Behind a robot's elbow, five panel fittings need a common place: three M17 cable couplers, an M14 air union and an M16 signal socket. Their rear ends reach up to 17 mm back from the panel's front face and carry plugs and hoses there.

The datum is the roll axis on the flat rear cover of a gear case, u sideways and v up. The cover ends at u = 77 mm, and its upper corner is rounded with a 56 mm radius about (21, 24.5). M4 cover screws at (55, 55) and (55, −55) may be shared. A cable gland, 29 mm over its corners, sits at the origin and must stay free. The panel nuts are up to 23 mm over their corners. Allow for a 100 N push on any plug. The area gets spatter and water. 500 a year.

The fittings need free space behind them, so the panel must reach past the gear case's edge. A flat plate does this without a bend. It lies on the cover, is clamped under the two shared M4 screws, and overhangs to u = 139 mm.

The three couplers sit at u = 96 and 122, beyond the straight edge. The air union and the signal socket use the space outside the rounded corner, 68 and 71 mm from the corner's centre, so their nuts clear the case. The plate starts at u = 47, well away from the gland.

Mild steel of 3 mm is enough. A 100 N push from behind on the outer coupler, 67 mm beyond the two screws, gives 100 × 67 × 6 / (139 × 3²) = 32 MPa across the screw holes. Laser cutting makes the outline and all the holes in one step, and zinc plating protects the plate.

The part in CadQuery (millimetres):

```python
"""User plate."""

import cadquery as cq

CASE_COVER_TAPS = [(55, 55), (55, -55)]
SHEET = 3
USER_FITTINGS = {"Air union": 14, "User socket": 16}  # the user's air and signal lines, from the base to the elbow; their panel threads
USER_OUTLETS = [([point], d + 0.3) for point, d in zip(((70, 72), (89, 45)), USER_FITTINGS.values())]
COUPLER_HOLES = [(96, -15), (122, 0), (96, 15)]  # the wrist's harness plugs in here
USER_PLATE = [(47, -63), (66, -63), (139, -14), (139, 18), (84, 85), (47, 85)]

plate = (
    cq.Workplane("XY")
    .polyline(USER_PLATE)
    .close()
    .extrude(SHEET)
    .edges("|Z and <Y")
    .fillet(6)
    .edges("|Z and >X")
    .fillet(14)
    .edges("|Z and >Y")
    .fillet(12)
)

for points, d in [(CASE_COVER_TAPS, 4.5), *USER_OUTLETS, (COUPLER_HOLES, 17.3)]:
    plate = plate.faces(">Z").workplane(origin=(0, 0, 0)).pushPoints(points).hole(d)

result = plate
```
